Leads leave a drone's sealed motor controller through a slot in its metal roof, and turn into the arm above.

- Slot: 10 x 25 mm, corner radius 4 mm. Its wall, with the recess below, is 5.5 to 6.5 mm high at the middle and 10 to 11 mm at the ends.
- On the controller's side the slot has a recess, 13.4 x 28.4 mm and 1.2 mm deep. The part is fitted from there, and the recess must end flush.
- Leads, by their place along the slot from its centre: signal cable, 3.8 mm, at -8.8; supply, 4.4 mm each, at -2.6 and 3.6; two lamp wires, 1.3 mm, at 9.6, set 1.8 mm to either side.
- Keep hose water out and hold the leads against small tugs. Potting is later poured against the controller's side.
- 30,000 a year.

Five leads of three sizes pass one slot, so a single moulded block of silicone seals them all. It is compression moulded and parted at the flange's shoulder.

The body is 10.6 x 25.6 mm, 0.3 mm over the slot on each side, so it is squeezed all round. That squeeze also closes the holes, which are moulded at nine tenths of each lead's diameter. At least 2.2 mm of rubber remains between neighbouring holes, so each lead has its own seal.

A flange, 13 x 28 x 1.2 mm, fills the recess flush. It stops the grommet from being pulled through into the arm, and gives the potting a flat surface to meet.

The whole is 8.5 mm high. It stands above the wall at the middle of the slot, which gives the supply leads a longer grip. A 0.6 mm chamfer on the leading end starts it in the slot.

CAD program (CadQuery, mm):

```python
"""Cable grommet. Seals and grips the leads in the slot in the controller's roof; drawn at its free size."""

import cadquery as cq

GROMMET_SIZE = (10, 25)
GROMMET_CORNER = 4
GROMMET_FLANGE = 1.5
GROMMET_FLANGE_H = 1.2
GROMMET_H, GROMMET_GRIP, LEAD_GRIP = 8.5, 0.3, 0.9  # oversize a side, and a lead's hole as a share of the lead
SIGNAL_Y, MINUS_Y, PLUS_Y, LAMP_LEAD_Y = -8.8, -2.6, 3.6, 9.6
LAMP_WIRE_X = (-1.8, 1.8)
POWER_D = 4.4
SIGNAL_D = 3.8
LAMP_WIRE_D = 1.3


def grommet_outline(grow=0):
    return (
        cq.Sketch()
        .rect(GROMMET_SIZE[0] + 2 * grow, GROMMET_SIZE[1] + 2 * grow)
        .vertices()
        .fillet(GROMMET_CORNER + grow)
        .reset()
    )


GROMMET_HOLES = [((0, SIGNAL_Y), SIGNAL_D), ((0, PLUS_Y), POWER_D), ((0, MINUS_Y), POWER_D), *[((x, LAMP_LEAD_Y), LAMP_WIRE_D) for x in LAMP_WIRE_X]]

flange = cq.Workplane("XY").placeSketch(grommet_outline(GROMMET_FLANGE)).extrude(GROMMET_FLANGE_H)
grommet = (
    cq.Workplane("XY")
    .placeSketch(grommet_outline(GROMMET_GRIP))
    .extrude(GROMMET_H)
    .faces(">Z")
    .edges()
    .chamfer(0.6)
    .union(flange)
)
for place, size in GROMMET_HOLES:
    grommet = grommet.cut(cq.Workplane("XY").moveTo(*place).circle(LEAD_GRIP * size / 2).extrude(GROMMET_H))

result = grommet
```
